The dial of a toy safe turns a spindle, and on the spindle's inner end sits the bolt. I need that bolt.

From the spindle's axis: a fixed strike ends 19.5 mm to the left and runs from 58 mm below to 22 mm above. Its rear face is 0.8 mm in front of the bolt. The side wall is 35.9 mm left. Below, a lock clip begins 27.5 mm from the axis. Behind the bolt's front face there is 5.9 mm of depth.

The spindle ends in a 4.2 mm square, whose tail is riveted over the bolt to a 7.5 mm head.

The bolt must catch behind the strike at all angles but one, and release over 4 to 15 degrees. Paint and the door's swing take 0.3 mm of the clearance there; bearing play can shift it another 0.4 mm either way. Load on the strike: 39 N. Yearly: 200,000.

A round disc with one flat catches everywhere except where the flat faces the strike, and it needs no other moving part. I blank it from 1.2 mm S355 and zinc-plate it.

At 50 mm across it reaches 5.5 mm behind the strike and still clears the clip by 2.5 mm. The flat is 18 mm from the axis, so it passes the strike with 1.5 mm to spare. As the disc turns, its corners, rounded to 2 mm, close that room. After the 0.3 mm for paint and swing it releases over about 9 degrees, and with bearing play over 6 to 12. Just outside that band the catch is shallow; it grows as the dial is turned further.

The hole is a 4.35 mm square, cut in the same stroke as the flat so that the two stay true to each other.

At 39 N the bending averaged across the section through the hole is at most 39 × 19.5 / 9.3 = 82 MPa, with the dial a quarter turn off its number. Stress gathers near the rivet, so that joint is to be tested.

CAD program (CadQuery, mm):

```python
"""Locking disc. The flat faces -x, toward the strike, when the code is set."""

import cadquery as cq

SQUARE = 4.2
DRIVE_PLAY = 0.15
DISC_D, DISC_T, DISC_FLAT, DISC_R = 50, 1.2, 18, 2

flat_cut = (
    cq.Workplane("XY")
    .box(DISC_D, DISC_D, DISC_T, centered=(False, True, False))
    .translate((-DISC_FLAT - DISC_D, 0, 0))
)

disc = (
    cq.Workplane("XY")
    .circle(DISC_D / 2)
    .extrude(DISC_T)
    .cut(flat_cut)
    .edges("|Z")
    .edges("<X")
    .fillet(DISC_R)
    .faces(">Z")
    .workplane(origin=(0, 0, 0))
    .rect(SQUARE + DRIVE_PLAY, SQUARE + DRIVE_PLAY)
    .cutThruAll()
)

result = disc
```
